Six suction cups lift flat cartons with lids of 300 by 350 mm. The frame holds the cups under an air manifold. Datum: the manifold's axis, x along the lid's short side.

- Cups: 80 mm, on M12 stems, at x = 88 and -88 and y = -115, 0 and 115. Each must shift 10 mm either way in x. They are clamped between 30 mm washers.
- Manifold foot: 38 mm across, with a 16 mm pilot 3 mm long, four M4 threads on a 25 mm circle at 35, 145, 215 and 325 degrees, and a 4 mm dowel at 270.
- Backing plate: aluminium, 38 mm across and 4.76 mm thick, under the frame. It spreads the pull of the four M4 screws, which go in from below.
- Four M6 tool screws, heads 10 mm, on a 50 mm circle at 45 degrees, go in from below with the frame in place.
- Carton: 3 kg at 4 g.
- It moves at every pick, so keep it light. 60 a year.

Mass counts twice here, at the end of the arms and at every pick. A 10 mm sheet of nylon, routed to 280 by 266 mm, weighs about 0.5 kg; aluminium of that thickness would weigh about 1.2 kg.

Four windows take out the middle of each quarter and leave ribs. The worst place is between two of the tool screws' holes, where about 23 mm is left to join a pair of end cups to the manifold's foot: 40 N at 97 mm bends it with 3.9 N m, or about 10 MPa. Moist nylon yields at about 45 MPa.

The cups sit in slots 40 by 12.5 mm, which let the stems move 14 mm either way. The windows stop 6 mm short of the end cups' washers, so the washers bear on solid sheet beside the slots.

The pilot hole centres the manifold and the dowel clocks it. Four 12 mm holes let the tool screws and their key through, so the whole gripper comes off without being taken apart.

CAD program (build123d, mm):

```python
"""Gripper frame."""

import math
from build123d import *

CLEAR = {4: 4.5, 5: 5.5, 6: 6.6, 8: 9, 10: 11}
TOOL_CIRCLE = 50
MANIFOLD_PILOT = 16
MANIFOLD_CIRCLE = 25
FRAME_ANGLES = (35, 145, 215, 325)
FRAME_DOWEL = 4
ACCESS_D = 12  # the tool screws and their key pass through the frame
GRIP_L, GRIP_W, GRIP_T, GRIP_R = 280, 266, 10, 5
WINDOW_L, WINDOW_W, WINDOW_AT, WINDOW_R = 98, 72, (71, 58), 10
CUP_X, CUP_Y, CUP_SLOT_L, CUP_SLOT_W = 88, 115, 40, 12.5


def polar(radius, angle):
    return Vector(radius * math.cos(math.radians(angle)), radius * math.sin(math.radians(angle)))


def circle_of(diameter, angles, centre=(0, 0)):
    """Points on a bolt circle."""
    return [(centre[0] + p.X, centre[1] + p.Y) for p in (polar(diameter / 2, a) for a in angles)]


CORNERS = (45, 135, 225, 315)
TOOL_SCREWS, FRAME_SCREWS = circle_of(TOOL_CIRCLE, CORNERS), circle_of(MANIFOLD_CIRCLE, FRAME_ANGLES)
FRAME_DOWEL_AT = circle_of(MANIFOLD_CIRCLE, (270,))
CUPS = [(CUP_X, 0), (CUP_X, CUP_Y), (-CUP_X, CUP_Y), (-CUP_X, 0), (-CUP_X, -CUP_Y), (CUP_X, -CUP_Y)]
WINDOWS = [(sx * WINDOW_AT[0], sy * WINDOW_AT[1]) for sx in (-1, 1) for sy in (-1, 1)]


def rod(d, z0, z1, mode=Mode.ADD):
    with Locations((0, 0, (z0 + z1) / 2)):
        Cylinder(d / 2, abs(z1 - z0), mode=mode)


def bore(d, z0, z1):
    rod(d, z0, z1, Mode.SUBTRACT)


def on(points, z=0, turn=Rot()):
    return Locations(*[Pos(x, y, z) * turn for x, y in points])


def gripper_outline():
    with BuildSketch(mode=Mode.PRIVATE) as outline:
        RectangleRounded(GRIP_L, GRIP_W, GRIP_R)
        with Locations(*WINDOWS):
            RectangleRounded(WINDOW_L, WINDOW_W, WINDOW_R, mode=Mode.SUBTRACT)
        with Locations(*CUPS):
            SlotOverall(CUP_SLOT_L, CUP_SLOT_W, mode=Mode.SUBTRACT)
    return outline.sketch.face()


with BuildPart() as frame:
    extrude(gripper_outline(), GRIP_T)
    bore(MANIFOLD_PILOT, 0, GRIP_T)
    with on(FRAME_SCREWS):
        bore(CLEAR[4], 0, GRIP_T)
    with on(FRAME_DOWEL_AT):
        bore(FRAME_DOWEL, 0, GRIP_T)
    with on(TOOL_SCREWS):
        bore(ACCESS_D, 0, GRIP_T)

result = frame.part
```
